Left half of a walking toy's gearbox; 100,000 a year. x runs outward from the joint with the right half, y back from the hip axis, z from the floor.

Axes (y, z):
- crank 0, 161: 7.4 mm journal, disc from x 17.8
- 2 mm gear pins, ending at x 14: −8.2, 169.2; −15.7, 176.7; −15.7, 186.8. Gears, outside diameter and outer face: 16.9, x 4.3; 15.9, x 7.8; 15.9, x 11.3
- hip shaft 5.5 mm: 0, 131; link shaft 3 mm: 18, 131; both with a 1.8 mm wide collar centred on x 0
- motor −15.7, 196.9: face at x 2.5

All screws are 2.3 mm tapping screws. From the right half, which seats this half's bosses at x 3: −0.3, 143; −21, 166; 1.8, 200.6. Circuit board's back at x 17, holes 4.5 and −24.5, 187.5. Body boss: x 18.5, z 177, ending at y 5.5. The body also holds the case against the legs' load: a pocket round its tail, out to x 13.75, back to y 23.45, z 123.9 to 136.4; and a rib at z 199, notched out to x 13.7 and back to y 9.05. The leg's hub starts at x 13.9; its fork, 13 mm wide and up to z 169, swings ±4.8° out to x 24, and leads must not touch it.

Worst load: 45 N sideways, 129 mm below the hip: 5.8 N·m.

Every axis runs along x, so I make the half a tray that leaves its mould along x, with all bores and bosses in that direction. Injection-moulded ABS gives these positions from one tool. The wall is 1.2 mm and its outer face lies at 13.6 mm, 0.3 mm short of the leg's hub.

The hip load is the hard one. Each leg shaft has a sleeve reaching almost to its collar, and the wall grips the shaft on a land 1% under size. The collars are shut in between the halves, so the shafts cannot walk out.

The crank runs in a boss that reaches out to 17.5 mm. Sleeves round the gear pins end 0.2 mm from the gears. The middle one is cut to half, because the next wheel passes within 2.15 mm of that pin's axis. Two posts keep the motor from sliding outward.

Outside, two posts carry the board, a slotted lug takes the body's screw, and a hood over the crank and fork keeps leads away.

CAD program (CadQuery, mm):

```python
"""Gearbox left."""

import math
import cadquery as cq

RIB_DRAFT = 0.7  # ribs and windows
BOSS_DRAFT = 1.2
BORE_DRAFT = 0.6
FAR = 70  # past any skin
PILOT_D = 1.9
BOSS_D = 4.6
HIP_Z = 131
CRANK_Z = 161
LINK_Y = 18  # the levelling link lies so far behind the leg bar
BAR_X = 20.5
BAR_T = 3.5
HIP_SHAFT, LINK_SHAFT, SHAFT_COLLAR = (5.5, 57), (3, 57), (0.7, 1.8)  # diameter and length; the collar's height and width
BORE_LAND = 2.6
LEAD_IN = 0.5
MODULE, PINION_TEETH, WHEEL_TEETH, MESH_PLAY = 0.5, 10, (36, 32, 30, 30), 0.1
TRAIN_LEAN = (135, 135, 90, 90)  # direction from each wheel to its pinion, from the crank upward
GEAR_X = (-2.1, 2, 5.5, 9)
GEAR_W = 2.3
GEAR_PIN_D, GEAR_PIN_X = 2, (-12, 14)
TAIL_Y, TAIL_Z = LINK_Y + 5.4, (124, 136.3)  # the case's tail lies in a pocket of the back shell
CASE = ((-7, TAIL_Z[0], 5), (TAIL_Y, TAIL_Z[0], 4), (TAIL_Y, TAIL_Z[1], 3), (6.5, TAIL_Z[1], 3), (6.5, 148, 3), (12, 153, 6), (12, 172, 6),
        (9, 180, 6), (9, 208, 5), (-28, 208, 4), (-28.6, 161.5, 7), (-12, 151, 6), (-7, 146, 5))
CASE_X, CASE_WALL, CASE_SCREWS = 13.6, 1.2, ((-0.3, 143), (-21, 166), (1.8, 200.6))
MOUNT_X, MOUNT_Y, MOUNT_Z, MOUNT_T = 18.5, 5.5, 177, 2.4
HOOD_Y, HOOD_Z, HOOD_T = 10.3, (154, 170), 1.1  # a hood over the left crank and fork keeps the leads off them
MOTOR_X = 2.5
JOURNAL_D = 7.4
JOURNAL_X = 11
CRANK_DISC_X = 17.8
BOARD_AT = (17, -10, 196)
BOARD_HOLES = ((14.5, -8.5), (-14.5, -8.5))


def rect(a0, a1, b0, b1):
    return (a0, b0), (a1, b0), (a1, b1), (a0, b1)


def loop(plane, outline, offset=0, grow=0):
    """A wire round corners (a, b, radius) on the offset plane, grown outward by grow."""
    corners = [cq.Vector(p[0], p[1]) for p in outline]
    turn = math.copysign(1, sum(p.cross(q).z for p, q in zip(corners, corners[1:] + corners[:1])))
    path = cq.Workplane(plane).workplane(offset=offset)
    for k, p in enumerate(corners):
        into = (p - corners[k - 1]).normalized()
        on = (corners[(k + 1) % len(corners)] - p).normalized()
        bend = math.atan2(into.cross(on).z, into.dot(on))
        out = (into + on).normalized().cross(cq.Vector(0, 0, 1)) * turn
        p = p + out * (grow / math.cos(bend / 2))
        r = outline[k][2] if len(outline[k]) > 2 else 0
        if r:
            r += grow * turn * math.copysign(1, bend)
        reach = r * abs(math.tan(bend / 2))
        start, end = p - into * reach, p + on * reach
        path = path.lineTo(start.x, start.y) if k else path.moveTo(start.x, start.y)
        if r:
            middle = p + (on - into).normalized() * (r / math.cos(bend / 2) - r)
            path = path.threePointArc((middle.x, middle.y), (end.x, end.y))
    return path.close()


def prism(outline, x0, x1, draft, grow=0):
    """The outline at x0, extruded to x1; it narrows on the way by the draft, or widens if that is negative."""
    taper = abs(x1 - x0) * math.tan(math.radians(draft))
    wires = [loop("YZ", outline, x0, grow).val(), loop("YZ", outline, x1, grow - taper).val()]
    return cq.Workplane(obj=cq.Solid.makeLoft(wires, True))


def posts(sites, d, x0, x1, draft):
    """Round posts at (y, z), d across at x0, drafted like a prism."""
    long = abs(x1 - x0)
    cone = cq.Solid.makeCone(d / 2, d / 2 - long * math.tan(math.radians(draft)), long,
                             cq.Vector(0, 0, 0), cq.Vector(0, 0, x1 - x0))
    cone = cone.rotate(cq.Vector(0, 0, 0), cq.Vector(0, 0, 1), 37)
    return cq.Workplane("YZ", origin=(x0, 0, 0)).pushPoints(sites).eachpoint(cone, True)


def pilots(sites, x, deep, way=1):
    """Screw holes at (y, z) that start at x and run along +x, or along -x if way is -1."""
    r = PILOT_D / 2
    profile = [(0, -1), (r + 0.3, -1), (r + 0.3, 0), (r, 0.3), (r - deep * math.tan(math.radians(BORE_DRAFT)), deep), (0, deep)]
    pilot = cq.Workplane("XZ").polyline([(a, way * s) for a, s in profile]).close().revolve(360, (0, 0), (0, 1))
    return cq.Workplane("YZ", origin=(x, 0, 0)).pushPoints(sites).eachpoint(pilot.val(), True)


def polar(r, angle):
    return r * math.cos(math.radians(angle)), r * math.sin(math.radians(angle))


def train():
    """The axes (y, z) of crank, three stepped gears and motor."""
    axes = [(0, CRANK_Z)]
    for teeth, lean in zip(WHEEL_TEETH, TRAIN_LEAN):
        y, z = polar(MODULE * (teeth + PINION_TEETH) / 2 + MESH_PLAY, lean)
        axes.append((axes[-1][0] + y, axes[-1][1] + z))
    return axes


AXES = train()
MOTOR_Y, MOTOR_Z = AXES[4]
CASE_IN = CASE_X - CASE_WALL
STANDOFFS = [(BOARD_AT[1] + a, BOARD_AT[2] + b) for a, b in BOARD_HOLES]
LEG_SHAFTS = ((0, HIP_SHAFT[0]), (LINK_Y, LINK_SHAFT[0]))  # y, diameter


def shaft_seat(y, d):
    """It grips its shaft on a land in the case's wall, 1% under size, and is relieved from there to the collar."""
    land = CASE_X - BORE_LAND
    return (
        cq.Workplane("XY", origin=(0, y, HIP_Z))
        .polyline([(0, 0), (0, d / 2 + 0.2), (land - LEAD_IN, d / 2 + 0.1), (land, 0.99 * d / 2),
                   (CASE_X + 1, 0.99 * d / 2), (CASE_X + 1, 0)])
        .close()
        .revolve(360, (0, 0), (1, 0))
    )


def case_half():
    """A tray with the crank's bearing, sleeves for the legs' shafts, and a slotted lug for the screw that mounts it."""
    outline = [(x, MOUNT_Z + z, r) for x, z, r in ((CASE_X - 1, 4.5, 0), (MOUNT_X + 3.5, 4.2, 1), (MOUNT_X + 3.5, 1.5, 0),
                                                   (MOUNT_X - 1.5, 1.4, 1.2),
                                                   (MOUNT_X - 1.5, -1.4, 1.2), (MOUNT_X + 3.5, -1.5, 0), (MOUNT_X + 3.5, -4.2, 1),
                                                   (CASE_X - 1, -4.5, 0))]
    flat = rect(MOUNT_Y - MOUNT_T - 0.2, MOUNT_Y, MOUNT_Z - 6, MOUNT_Z + 6)
    lug = loop("XZ", outline).extrude(-9)
    half = (
        prism(CASE, 0, CASE_X, 1)
        .union(lug.intersect(prism(flat, MOUNT_X, FAR / 2, 0.6)))
        .union(lug.intersect(prism(flat, MOUNT_X, CASE_X - 1, -0.6)))
        .union(posts(AXES[:1], JOURNAL_D + 3.4, CRANK_DISC_X - 0.3, CASE_IN, -RIB_DRAFT))
        .cut(prism(CASE, -1, CASE_IN, 1, -CASE_WALL))
    )
    for y, d in LEG_SHAFTS:
        half = half.union(posts([(y, HIP_Z)], d + 2.5, SHAFT_COLLAR[1] / 2 + 0.05, CASE_IN + 0.5, -RIB_DRAFT))
    half = half.cut(posts(AXES[:1], JOURNAL_D + 0.2, JOURNAL_X, BAR_X, -BORE_DRAFT))
    for y, d in LEG_SHAFTS:
        half = half.cut(shaft_seat(y, d))
    return half


def pin_bores():
    """Each fits its pin at the floor."""
    return posts(AXES[1:4], GEAR_PIN_D + 0.04, GEAR_PIN_X[1] + 0.1, -6, -BORE_DRAFT)


case = case_half()
for at, x in zip(AXES[1:4], GEAR_X[1:]):
    case = case.union(posts([at], 4.2, x + GEAR_W + 0.2, CASE_IN + 0.5, -RIB_DRAFT))
case = case.union(
    cq.Workplane("YZ", origin=(CASE_X - 0.5, 0, 0))
    .pushPoints(AXES[1:4])
    .circle(4.6 / 2)
    .extrude(GEAR_PIN_X[1] + 1.2 - (CASE_X - 0.5))
)
y, z = AXES[2]  # the wheel on the pin above passes over this sleeve, so only its lower half stands
case = case.cut(prism(rect(y - 3, y + 3, z, z + 3), CASE_IN, GEAR_X[2], -RIB_DRAFT))

hood = [(HOOD_Y, HOOD_Z[1], 3), (HOOD_Y, HOOD_Z[0]), (HOOD_Y + HOOD_T, HOOD_Z[0]), (HOOD_Y + HOOD_T, HOOD_Z[1] + HOOD_T, 3 + HOOD_T)]
hood += [(-p[0], *p[1:]) for p in reversed(hood)]
case = (
    case
    # hold the motor in its pocket
    .union(posts([(MOTOR_Y + 7, MOTOR_Z + 2), (MOTOR_Y - 7, MOTOR_Z + 2)], 3, MOTOR_X + 0.15, CASE_IN + 0.5, -RIB_DRAFT))
    .union(prism(hood, BAR_X + BAR_T, CASE_X - 0.5, -RIB_DRAFT))
    .union(posts(CASE_SCREWS, BOSS_D, 3, CASE_IN + 0.5, -BOSS_DRAFT))
    .union(posts(STANDOFFS, BOSS_D, BOARD_AT[0], CASE_X - 0.5, -RIB_DRAFT))
    .cut(pilots(CASE_SCREWS, 3, 9))
    .cut(pin_bores())
    .cut(pilots(STANDOFFS, BOARD_AT[0], 5, -1))
)

result = case
```
